Please design the packing piece that goes between a lift table's rear wall and a guide block. The table hangs on four size 7 ball guide blocks, two at the front wall and two at the rear. The front pair is screwed up first. That leaves a gap behind each rear block, nominally 1 mm, which differs from one lift to the next. Closing it by force would strain the guides.

Measured from the centre of the block's mounting face:
- The steel face is 13.5 mm along the rail and 17 mm across it.
- Four M2 screws come through the wall into the block, at 4 mm along and 6 mm across, either way.
- Block and screw pattern are tilted 10 degrees to the table.

The piece enters from the open underside before the rear screws do. The table carries up to 100 N, centred, so 25 N per block, acting along the wall. Clean-room air and isopropanol. Two per lift, 600 a year.

The gap is known only once the table hangs on its front blocks, so thickness has to be the last thing made. I laser-cut a flat blank from 304 stainless sheet and grind both faces to the measured gap, nominally 1 mm. Stainless needs no coating, which would alter that thickness.

The outline is 13.5 x 17 mm, the same as the block's steel face, so the whole face is backed. The screws go in after the shim, so it can have four closed holes instead of open slots, and it can't drop out later. At 2.4 mm they give each M2 screw 0.2 mm all round and leave at least 1.3 mm of metal to the edge.

The pattern is symmetrical, so the shim fits either way round and simply takes the block's 10 degree tilt.

Friction carries the load. Even at 100 N per screw, 4 x 100 x 0.15 = 60 N holds against 25 N.

CAD program (build123d, mm):

```python
"""Block shim."""

from itertools import product as grid
from build123d import *

CUT = Mode.SUBTRACT
CLEAR = {2: 2.4, 2.5: 2.9, 3: 3.4, 4: 4.5, 6: 6.6}


def pm(*sizes):
    return sorted({s * size for size in sizes for s in (-1, 1)})


def at(*axes):
    return list(grid(*[a if isinstance(a, list) else [a] for a in axes]))


SHIM_T = 1  # ground to the gap that is measured between the rear blocks and their wall
BLOCK_W = 17
BLOCK_HOLES = at(pm(4), pm(6))
BLOCK_FACE = 13.5

with BuildPart() as shim:
    with BuildSketch():
        RectangleRounded(BLOCK_FACE, BLOCK_W, 1)
        with Locations(*BLOCK_HOLES):
            Circle(CLEAR[2] / 2, mode=CUT)
    extrude(amount=SHIM_T)

result = shim.part
```
